A fixed-position pin, 2.5 mm thick, hardened to 60 HRC and chamfered by 0.2 mm at its ends, carries two gears in a small servo. Its lower end needs a bush in the aluminium deck.

Take the deck's upper face as datum. At the bush the deck is only 2.8 mm thick, as the motor lies below, and it must not be pierced. A bearing seat begins 4.75 mm from the pin's axis. The lowest gear turns 0.25 mm above the deck with 0.05 mm of end play; it must rest on the bush and not rub on the deck. The end face of its pinion is 3.7 mm across.

At stall the pin presses sideways on the bush with about 580 N. The pin goes in by hand from above, after the bush. Grease is present. We need 3,000 a year.

Sideways load over a very short length settles the material. Of the 2.6 mm of bush, the chamfers in its bore and on the pin's lower end take 0.2 mm each, so the pin presses at 580 / (2.5 x 2.2) = 105 MPa, and harder at the edge when it bends. I turn the bush from 42CrMo4.

It goes 2.4 mm into the deck, which leaves 0.4 mm of metal above the motor, and stands 0.2 mm proud as the gear's thrust face. That leaves the 0.05 mm of end play.

The outside is 4.03 mm for a 4 mm seat, so the bush is held by its press alone. This closes the bore by about 0.01 mm; made at 2.52, it ends near 2.51, and the pin still slides in.

Two chamfers of 0.2 mm do the guiding: one outside, on the end that enters the deck, and one in the bore, on the end where the pin enters.

The model, in OpenSCAD:

```openscad
// Deck bush. The end on z = 0 goes into the deck, whose upper face lies at z = 2.4.

$fn = 96;

EDGE = 0.2; // broken edges
PIN_D = 2.5;
CENTRAL_BUSH_D = 4;
CENTRAL_BUSH_BORE = PIN_D + 0.02;
DECK_BUSH_L = 2.6;
BUSH_PRESS = 0.03;

seat_d = CENTRAL_BUSH_D;
bore = CENTRAL_BUSH_BORE;
length = DECK_BUSH_L;

module sleeve() {
    r_out = (seat_d + BUSH_PRESS) / 2;
    r_in = bore / 2;

    rotate_extrude()
        polygon([
            [r_in, 0],
            [r_out - EDGE, 0],
            [r_out, EDGE],
            [r_out, length],
            [r_in + EDGE, length],
            [r_in, length - EDGE]
        ]);
}

sleeve();
```
